This part holds a servo motor's encoder board, 32 mm across, 14.4 mm behind the rear plate, and keeps bearing grease and dust from a glass disc that turns under it at up to 6000 rpm. The plate's register, a ring 1.5 mm high on its face, encloses a round recess of 31.2 mm; plate and board both have 1.5 mm peg holes at radius 14.2, at 150° and 300°, and screw holes for M2 at 13.4 mm on either side of the axis, at 0° and 180° (counterclockwise from the right, seen from the motor's front). From the plate's face, a bearing spring with its screws fills the middle up to 2.4 mm (22 mm wide between the M2 holes, 27.6 long across them), a hub of 8.4 mm rises to 10, its 12 mm flange to 11 and the 21 mm disc to 12, and a cover leaves 33 mm across; 50,000 a year at up to 76 °C.

Board and disc need a fixed distance, so one rigid ring goes from plate to board. It is moulded in PBT-GF30, which bears the heat.

The ring is 31.15 mm across, which leaves 0.05 in the recess. Its first 2 mm are straight. The mould parts behind them and the gate lies there too, so no flash or gate mark enters the recess.

A floor from 5.5 to 6.7 mm crosses the ring above the spring's screws. Its 10 mm hole leaves 0.8 mm round the hub, a narrow way for grease. Walls run from it both ways, 1.3 to 1.5 mm thick, with draft.

Two bosses carry the long M2 screws through to the plate. They begin 11.3 mm from the axis, clear of spring and disc. Tapered pegs, 1.52 mm at the root, tighten in their holes at both ends. They aren't opposite each other, so everything fits one way only.

CAD program (FreeCAD, mm):

```python
"""Encoder base. A dust ring that carries the board. Its floor keeps the bearing's grease from the disc; pegs fix it to the plate, and the board to it.

The motor's axis is Y, and +Y points to its back. The plate's face, from which the heights count, is at y = 49.
"""

import math
import FreeCAD as App
import Part
from FreeCAD import Vector

slip = 0.02
draft = 0.6
clearance = {2: 2.3, 2.5: 2.8, 3: 3.3}
plate_back_y = 49
register_h = 1.5
base_d, base_wall, base_floor_y, base_floor_t, base_hole, base_boss_d = 31.15, 1.4, 54.5, 1.2, 10, 4.2
base_foot_y = plate_back_y + register_h + 0.5  # the foot is straight; the mould's parting and gate lie behind it, clear of the plate's register
encoder_screw_r = 13.4
encoder_board_y = 63.4
peg_d, peg_h, peg_r, peg_angles, peg_boss_d = 1.5, 1.5, 14.2, (150, 300), 2.4  # tapered pegs, tight at the root; plate, base and board fit one way only
BACK = Vector(0, 1, 0)


def polar(r, angle):
    return r * math.cos(math.radians(angle)), r * math.sin(math.radians(angle))


def tapered(r, x, y, z, direction, height, taper):
    """A round post from y along the direction. It narrows by the taper, in degrees."""
    end_r = r - height * math.tan(math.radians(taper))
    return Part.makeCone(r, end_r, height, Vector(x, y, z), direction)


def room_outline(y, grow):
    """The room's outline across the axis at y, grown outwards: a circle with a rounded notch for each screw boss."""
    room_r = base_d / 2 - base_wall - 0.1 + grow
    boss_r = base_boss_d / 2 - grow
    corner_r = 0.3 + grow

    # Centre of the corner's arc, and its ends on the boss's flank and on the wall
    cz = boss_r + corner_r
    cx = math.sqrt((room_r - corner_r) ** 2 - cz ** 2)
    angle = math.atan2(cz, cx)
    wall_x, wall_z = room_r * math.cos(angle), room_r * math.sin(angle)
    middle = (angle - math.pi / 2) / 2
    mid_x, mid_z = cx + corner_r * math.cos(middle), cz + corner_r * math.sin(middle)

    edges = []
    for side in (1, -1):
        def at(x, z):
            return Vector(side * x, y, side * z)

        edges += [
            Part.Arc(at(wall_x, -wall_z), at(mid_x, -mid_z), at(cx, -boss_r)).toShape(),
            Part.LineSegment(at(cx, -boss_r), at(encoder_screw_r, -boss_r)).toShape(),
            Part.Arc(at(encoder_screw_r, -boss_r), at(encoder_screw_r - boss_r, 0), at(encoder_screw_r, boss_r)).toShape(),
            Part.LineSegment(at(encoder_screw_r, boss_r), at(cx, boss_r)).toShape(),
            Part.Arc(at(cx, boss_r), at(mid_x, mid_z), at(wall_x, wall_z)).toShape(),
            Part.Arc(at(wall_x, wall_z), at(0, room_r), at(-wall_x, wall_z)).toShape(),
        ]
    return Part.Wire(edges)


encoder_pegs = [polar(peg_r, a) for a in peg_angles]
encoder_screws = [(encoder_screw_r, 0), (-encoder_screw_r, 0)]

floor_back_y = base_floor_y + base_floor_t
base = Part.makeCylinder(base_d / 2, base_foot_y - plate_back_y, Vector(0, plate_back_y, 0), BACK)
base = base.fuse(tapered(base_d / 2, 0, base_foot_y, 0, BACK, encoder_board_y - base_foot_y, draft))

for floor_y, end_y, direction in ((base_floor_y, plate_back_y, BACK * -1), (floor_back_y, encoder_board_y, BACK)):
    depth = abs(end_y - floor_y)
    grow = depth * math.tan(math.radians(draft))
    room = Part.makeLoft([room_outline(floor_y, 0), room_outline(end_y, grow)], True, True)
    base = base.cut(room)

    pegs = []
    for x, z in encoder_pegs:
        pegs.append(tapered(peg_boss_d / 2, x, floor_y, z, direction, depth, draft))
        pegs.append(tapered((peg_d + slip) / 2, x, end_y, z, direction, peg_h, 2))
    base = base.multiFuse(pegs).removeSplitter()

    for x, z in encoder_screws:
        base = base.cut(tapered(clearance[2] / 2, x, floor_y, z, direction, depth, -draft))

# Holes through the floor
base = base.cut(Part.makeCylinder(base_hole / 2, base_floor_t, Vector(0, base_floor_y, 0), BACK))
for x, z in encoder_screws:
    base = base.cut(Part.makeCylinder(clearance[2] / 2, base_floor_t, Vector(x, base_floor_y, z), BACK))

result = base.removeSplitter()
Part.show(result)
```
